A sealed, painted aluminium hull, 152.4 mm in diameter, hangs lengthwise under the deck of an underwater vehicle, pressed up against rubber pads. Two of these parts carry it from below. Measured from the hull's axis, M6 studs come down from the deck 96 mm to each side and end 32 mm below the axis. The hull weighs 8.5 kg in air; a 3 g jerk at the davit puts up to 140 N on one part. Cables pass 115 mm to either side of the axis, and nothing may hang more than 95 mm below it. The hull has larger flanges at its ends, so the part must go on and come off from below, without marking the paint. Sea water, 20 pieces a year.

The part is a half ring with an ear at each side. Its top is 4 mm below the hull's axis, so it never closes round the tube and drops straight off once the nuts are undone.

I choose acetal, routed from 20 mm plate: it cannot corrode, and is softer than the aluminium under the paint. The ring is 11.8 mm thick, and hangs 88 mm below the axis. The ears reach 107 mm out, short of the cables, and are 16 mm high. With half the load on each stud, an ear bends under 70 × 20 = 1,400 N mm, or 1.6 MPa on its 20 × 16 mm section, so stiffness and the nuts' clamping set the size, not strength.

The stud holes are 6.6 mm, drilled in a jig so that both cradles fit either pair of studs. A 3.5 mm fillet joins ear and ring underneath, and stops short of a 12 mm washer on the stud.

The model, in build123d:

```python
"""Hull cradle. The origin is on the hull's axis; y is up, and z runs along the hull."""

from build123d import *

CLEAR = {3: 3.4, 4: 4.5, 5: 5.5, 6: 6.6, 8: 9.0}
TUBE_D = 152.4
CRADLE_T = 20
CRADLE_D = 176
CRADLE_EAR = 107
CRADLE_EAR_Z = (-20, -4)
STUD_X = 96
HANGING = (Align.CENTER, Align.CENTER, Align.MAX)
FRONT = (0, -1, 0)
UP = (0, 0, 1)


def at(origin=(0, 0, 0), z=UP, x=None):
    return Location(Plane(origin, x_dir=x, z_dir=z))


def facing(way, points):
    return [at(point, way) for point in points]


def holes(d, depth, places):
    """Each hole goes into the face at its place, against the place's z."""
    with Locations(*places):
        Cylinder(d / 2, depth, align=HANGING, mode=Mode.SUBTRACT)


low, high = CRADLE_EAR_Z
with BuildPart() as cradle:
    with BuildSketch() as side:
        Circle(CRADLE_D / 2)
        with Locations((0, (low + high) / 2)):
            RectangleRounded(2 * CRADLE_EAR, high - low, 3)
        Circle(TUBE_D / 2, mode=Mode.SUBTRACT)
        with Locations((0, high)):
            Rectangle(2 * CRADLE_D, CRADLE_D, align=(Align.CENTER, Align.MIN), mode=Mode.SUBTRACT)
        fillet([corner for corner in side.vertices() if abs(corner.Y - low) < 0.01 and abs(corner.X) < CRADLE_D / 2], 3.5)
    extrude(amount=CRADLE_T)
    seats = facing(FRONT, [(end * STUD_X, low, CRADLE_T / 2) for end in (-1, 1)])
    holes(CLEAR[6], high - low, seats)

result = cradle.part
```
